A toy robot's two arms swing in opposite phase from one small shaft, which turns at 60 rpm in greased 2.2 mm holes from 4.9 to 6.9 mm on each side of the robot's middle. It carries a gear with a tight 1.95 mm bore from 4.45 mm on one side to 0.15 mm past the middle, and outside each bearing an eccentric from 7.1 to 10.6 mm, with the same bore and a flat in it 0.59 mm from the axis on the side of its throw. Each eccentric takes up to 7 mN·m, ribs of the body begin 11.1 mm from the middle, and 200,000 shafts are needed a year.

The eccentrics must stand exactly half a turn apart, and nobody at a bench should have to set that. So the shaft has a flat at each end, on opposite sides, and each eccentric goes on only one way round.

Each flat is 3.5 mm long and 0.6 mm from the axis. The shoulder where it ends, 7.1 mm from the middle, stops the eccentric just clear of the bearing. The length of 21.2 mm ends flush with the eccentrics and stays inside the ribs.

At 200,000 a year the shaft is cut from 2 mm steel wire and the flats are headed, with no chips. The gear needs no set angle, so it sits on a knurled stretch, and the ends have 0.2 mm chamfers to enter the tight bores.

Even if the flatted end counted as only a 1.6 mm round, 7 mN·m would make 9 MPa in it.

The part in build123d (millimetres):

```python
"""Crank shaft, along z from its end on the gear's side; the robot's middle is at z = 10.6.
The knurl for the gear, from z = 6.2 to 10.6, is listed in SHAFTS but not modelled."""

from build123d import *

SHAFT_D = 2
SHAFT_FLAT = 0.6
WHEEL_X = 10.6
ECCENTRIC_X = 7.1
ROD_T = 2.3
ROD_X = 8.2
PIN_X1 = ROD_X + ROD_T + 0.1
SHAFTS = {"Drive axle": (31, [(16.6, 21.6)]), "Turret shaft": (15, [(0.4, 3.4), (8.8, 12.6)]),
          "Lay shaft": (14, [(2.4, 6.2), (9.2, 13)]), "Crank shaft": (2 * PIN_X1, [(6.2, 10.6)])}
FLATS = {"Drive axle": (WHEEL_X, (1, 1)), "Crank shaft": (ECCENTRIC_X, (-1, 1))}


def block(x0, x1, y0, y1, z0, z1):
    (x0, x1), (y0, y1), (z0, z1) = sorted((x0, x1)), sorted((y0, y1)), sorted((z0, z1))
    return Solid.make_box(x1 - x0, y1 - y0, z1 - z0, Plane((x0, y0, z0)))


def shaft_flats(name):
    """For each flat: its side along x, and where it starts and ends."""
    length, (shoulder, sides) = SHAFTS[name][0], FLATS.get(name, (0, ()))
    return list(zip(sides, (0, length / 2 + shoulder), (length / 2 - shoulder, length)))


name = "Crank shaft"

with BuildPart() as part:
    Cylinder(SHAFT_D / 2, SHAFTS[name][0], align=(Align.CENTER, Align.CENTER, Align.MIN))
    chamfer(part.edges().filter_by(GeomType.CIRCLE), 0.2)
    for side, start, end in shaft_flats(name):
        add(block(side * SHAFT_FLAT, side * SHAFT_D, -SHAFT_D, SHAFT_D, start, end), mode=Mode.SUBTRACT)

result = part.part
```
